Design the upper half of a gear case in a small two-wheeled toy. The lower half exists.

Datum: the split plane z = 0 through the axles' centres; x = 0 at the axles, forward positive; y = 0 in the middle.

- Lower case edge: x -22.7 to 9.3, y to ±17.
- Axles 2 mm; gear pins 1.5 mm at x = -8.35. Gears reach 6.5 mm from either, at y ±11.6 to ±15 on the axles and ±6.9 to ±15 on the pins.
- The lower half bears the axles at y ±10 to ±11 and ±15.2 to ±17.4, and the pins at y ±4.4 to ±6.45 and ±15.2 to ±16.4.
- Wheels start at y = ±17.7. Each can push its axle up with 16 N at y = 20.1.
- Motors upright at x = -16, y = ±8.5: cans 12 mm round, 10 mm across flats in x, from z 6.5 to 21.5, terminals and a 4 mm boss on top. Thrust 9 N along the shaft. Their cradles on the lower half rise to z 9.5, within x -19.3 to -11 and y ±2.1 to ±15.5.
- Screw posts for 2.2 mm screws: x -15.5, y ±19.4 and x 13.5, y ±19.6, with spigots 3.6 mm wide.
- Keep down a switch (top z 4.4, x -17.6) and a loose nut (top z 3.2, x -8.4). The nut's boss on the lower half rises to z 3.6, within x -14.2 to -3.2 and y ±4.2.
- Let the switch's 0.8 mm lead out through the top at x -6.7, y 0.
- Clear a cell housing made of three upright tubes of 9.4 mm radius, at x 4.1, y 0 and x 16.9, y ±7.4.
- Keep hair out; 100,000 a year.

One moulding can close the case, complete the bearings and hold everything that was dropped in from above. It is injection moulded in ABS, with all its functions facing the split plane, so the mould needs no slides.

Half bores in upright walls cap the axles and pins. The outer wall is 2.2 mm thick at the axle. A wheel's 16 N, acting beyond it, becomes about 27 N there, or 6 MPa on a 2 mm axle. Ears 2.4 mm thick take the four screws, and their recesses drop over the spigots, which line up the two halves of each bore.

Motor cans vary in size, so each sleeve is loose and has six ribs that crush by up to 0.15 mm. A funnel leads the can in. The sleeve's closed top stops the can from rising, with a window for the terminals.

Thin ribs under the roof reach down over the switch and the nut. Walls are 1.2 mm, those of the sleeves 1.1 mm, and the front is cut away round the cell housing.

The part in CadQuery (millimetres):

```python
"""Gear cover, as it lies in the toy: here the split plane is z = 10, and the axles are at x = -1.3."""

import math
import cadquery as cq

PLAY = 0.1
DRAFT = 0.6
TAPER = math.tan(math.radians(DRAFT))
CLEAR_D = 2.5
THIN = 1.2
CELL_PITCH = 14.8
REAR_CELL_X = 2.8
BAY_R = 7.45
BAY_TOP = 60
BAY_DRAFT = 0.8
FRONT_CELL_X = REAR_CELL_X + CELL_PITCH * math.cos(math.radians(30))
CELLS = [(FRONT_CELL_X, CELL_PITCH / 2), (FRONT_CELL_X, -CELL_PITCH / 2), (REAR_CELL_X, 0)]
DOOR_SCREW_X = -9.7
NUT_TOP = 13.6
SWITCH_X = -18.9
SWITCH_Z = 8.6
SWITCH_W = 5.8
MODULE = 0.4
WORM_WHEEL_TEETH = 28
WORM_D = 4
SPUR_CENTRES = 8.35
WHEEL_D = 20
AXLE_X = -1.3
AXLE_Z = WHEEL_D / 2
AXLE_D = 2
AXLE_L = 12
AXLE_Y = 9.6
PIN_X, PIN_D, PIN_L, PIN_Y = AXLE_X - SPUR_CENTRES, 1.5, 12, 4.4
WORM_X, WORM_Y = PIN_X - (MODULE * WORM_WHEEL_TEETH + WORM_D) / 2 - 0.05, 8.5
IDLER_Y = 7.2
GEAR_Y = 11.6
THRUST_D, THRUST_H, THRUST_PLAY = 6, 0.3, 0.15  # a hub on the worm wheel keeps its teeth off the wall
RECESS_H, RECESS_DEPTH = 2.4, 0.3  # in that wall, above and below the pin; it clears the hub's gate
GEAR_ROOM = 0.55  # between the axle gear and its inner wall, so that the wheel's hub meets the case first
MOTOR_D = 12
MOTOR_FLATS = 10
MOTOR_L = 15
MOTOR_Z = 16.5
CRADLE_H = 3
CRUSH = 0.15
ROOF_Z, SLEEVE_TOP = MOTOR_Z + CRADLE_H + 0.3, MOTOR_Z + MOTOR_L + 0.3
CASE_REAR, CASE_FRONT, CASE_W, BEARING_Y, CASE_EAR_T, CASE_WIRE_X = -24, 8, 17, (15.2, 17.4), 2.4, -8
CASE_SCREWS = [(-16.8, 19.4), (12.2, 19.6)]  # behind and ahead of each wheel


def cone(at, way, d, length, end=None):
    """A round boss or pin that starts at d and narrows by the draft, or runs to the diameter end."""
    end = d - 2 * TAPER * length if end is None else end
    at, way = cq.Vector(*at), cq.Vector(*way)
    if end == d:
        return cq.Solid.makeCylinder(d / 2, length, at, way)
    return cq.Solid.makeCone(d / 2, end / 2, length, at, way)


def pad(xs, ys, z0, z1, way=1):
    """A block along z that is xs by ys at z0, and narrows (1) or widens (-1) by the draft toward z1."""
    length, width = xs[1] - xs[0], ys[1] - ys[0]
    d = way * TAPER * abs(z1 - z0)
    return (
        cq.Workplane("XY", origin=((xs[0] + xs[1]) / 2, (ys[0] + ys[1]) / 2, z0))
        .rect(length, width)
        .workplane(offset=z1 - z0)
        .rect(length - 2 * d, width - 2 * d)
        .loft(ruled=True)
    )


def about(middle, size):
    return middle - size / 2, middle + size / 2


def left_of_seam():
    return cq.Workplane("XY", origin=(-120, 0, -80)).box(240, 80, 240, centered=False)


def lobes(r, z0, z1, end):
    return [cone((x, y, z0), (0, 0, 1), 2 * r, z1 - z0, 2 * end) for x, y in CELLS]


def bay_r(z):
    return BAY_R + (BAY_TOP - z) * math.tan(math.radians(BAY_DRAFT))


def case_block(inset, height):
    plan = (
        cq.Sketch()
        .rect(CASE_FRONT - CASE_REAR - 2 * inset, 2 * (CASE_W - inset))
        .vertices("<X")
        .fillet(4 - inset)
    )
    return (
        cq.Workplane("XY", origin=((CASE_REAR + CASE_FRONT) / 2, 0, AXLE_Z))
        .placeSketch(plan)
        .extrude(height, taper=DRAFT)
    )


def bearing_blocks(z):
    """The three walls that carry the left axle and gear pin, from the split line to z."""
    xs, (inner, outer), face = (PIN_X - 2.4, AXLE_X + 2.4), BEARING_Y, IDLER_Y - THRUST_H - THRUST_PLAY
    recess = pad(about(PIN_X, THRUST_D), about(face, 2 * RECESS_DEPTH), AXLE_Z, AXLE_Z + RECESS_H, 0)
    return [
        pad(xs, (inner, CASE_W - 0.6), AXLE_Z, z, -1),
        pad(xs, (CASE_W - 0.8, outer), AXLE_Z, z),
        pad(about(AXLE_X, 4), (GEAR_Y - 1.6, GEAR_Y - GEAR_ROOM), AXLE_Z, z, -1),
        pad(about(PIN_X, 3.8), (PIN_Y + PLAY, face), AXLE_Z, z, -1).cut(recess),
    ]


def bearing_bores():
    return [
        cone((AXLE_X, AXLE_Y, AXLE_Z), (0, 1, 0), AXLE_D + 0.08, AXLE_L, AXLE_D + 0.08),
        cone((PIN_X, PIN_Y - PLAY, AXLE_Z), (0, 1, 0), PIN_D + 0.04, PIN_L + 2 * PLAY, PIN_D + 0.04),
    ]


def motor_block(grow, z, height, taper=DRAFT):
    plan = cq.Sketch().circle(MOTOR_D / 2 + grow).rect(MOTOR_FLATS + 2 * grow, 20, mode="i")
    return cq.Workplane("XY", origin=(WORM_X, WORM_Y, z)).placeSketch(plan).extrude(height, taper=taper)


cover = (
    case_block(0, ROOF_Z + THIN - AXLE_Z)
    .union(motor_block(THIN + 0.22, ROOF_Z + THIN, SLEEVE_TOP - ROOF_Z))
    .cut(case_block(THIN, ROOF_Z - AXLE_Z))
)
for block in bearing_blocks(ROOF_Z + THIN - 0.1):
    cover = cover.union(block)
cover = (
    cover
    .union(pad(about(SWITCH_X - 0.6, 3), about(0, THIN), SWITCH_Z + SWITCH_W + 0.05, ROOF_Z, -1))  # holds the switch down
    .union(pad(about(DOOR_SCREW_X, THIN), (1.6, PIN_Y + 1), NUT_TOP + 0.2, ROOF_Z, -1))  # keeps the door's nut in its pocket
    .union(pad((CASE_FRONT - 1, CASE_SCREWS[1][0]), (CASE_W - THIN - 0.5, BEARING_Y[1] - 0.1), AXLE_Z, ROOF_Z + THIN))
)
for x, y in CASE_SCREWS:
    cover = (
        cover
        .union(cq.Workplane(obj=cone((x, y, AXLE_Z), (0, 0, 1), 5.8, CASE_EAR_T)))
        .union(pad(about(x, 5.2), (CASE_W - 0.6, y), AXLE_Z, AXLE_Z + CASE_EAR_T))
        .cut(cq.Workplane(obj=cone((x, y, AXLE_Z), (0, 0, 1), 3.7, 1, 3.5)))
        .cut(cq.Workplane(obj=cone((x, y, AXLE_Z), (0, 0, 1), CLEAR_D, 3, CLEAR_D)))
    )

# The motor's sleeve, with a funnel at its mouth and six crush ribs round the can
cover = cover.cut(motor_block(0.34, ROOF_Z, SLEEVE_TOP - ROOF_Z))
funnel = motor_block(0.6, ROOF_Z, 1, taper=20)
cover = cover.cut(
    funnel.intersect(pad((CASE_REAR + THIN + 0.12, 0), (0, CASE_W - THIN - 0.12), AXLE_Z, SLEEVE_TOP, 0))
)
on_flats = [(x, y) for x in about(WORM_X, MOTOR_FLATS + 1.4 - 2 * CRUSH) for y in about(WORM_Y, 4)]
for x, y in on_flats + [(WORM_X, y) for y in about(WORM_Y, MOTOR_D + 1.4 - 2 * CRUSH)]:
    cover = (
        cover
        .union(cq.Workplane(obj=cone((x, y, ROOF_Z + 1), (0, 0, 1), 0.4, 2, 1.2)))
        .union(cq.Workplane(obj=cone((x, y, ROOF_Z + 3), (0, 0, 1), 1.2, SLEEVE_TOP - ROOF_Z - 2.5, 1.4)))
    )
cover = cover.cut(pad(about(WORM_X, 4.6), about(WORM_Y, 9.6), SLEEVE_TOP, SLEEVE_TOP + 2, 0))  # window for the motor's boss and terminals
for tool in bearing_bores() + lobes(bay_r(AXLE_Z) + THIN + 0.2, AXLE_Z, ROOF_Z + 2, bay_r(AXLE_Z) + THIN + 0.33):
    cover = cover.cut(cq.Workplane(obj=tool))
cover = (
    cover
    .cut(pad((CASE_FRONT - 2, CASE_FRONT + 1), (0, 12.8), AXLE_Z, ROOF_Z))
    .intersect(left_of_seam())
    .mirror("XZ", union=True)
    .cut(cq.Workplane(obj=cone((CASE_WIRE_X, 0, ROOF_Z), (0, 0, 1), 2.8, THIN, 2.9)))  # the lead is laid in from the front
)

result = cover
```
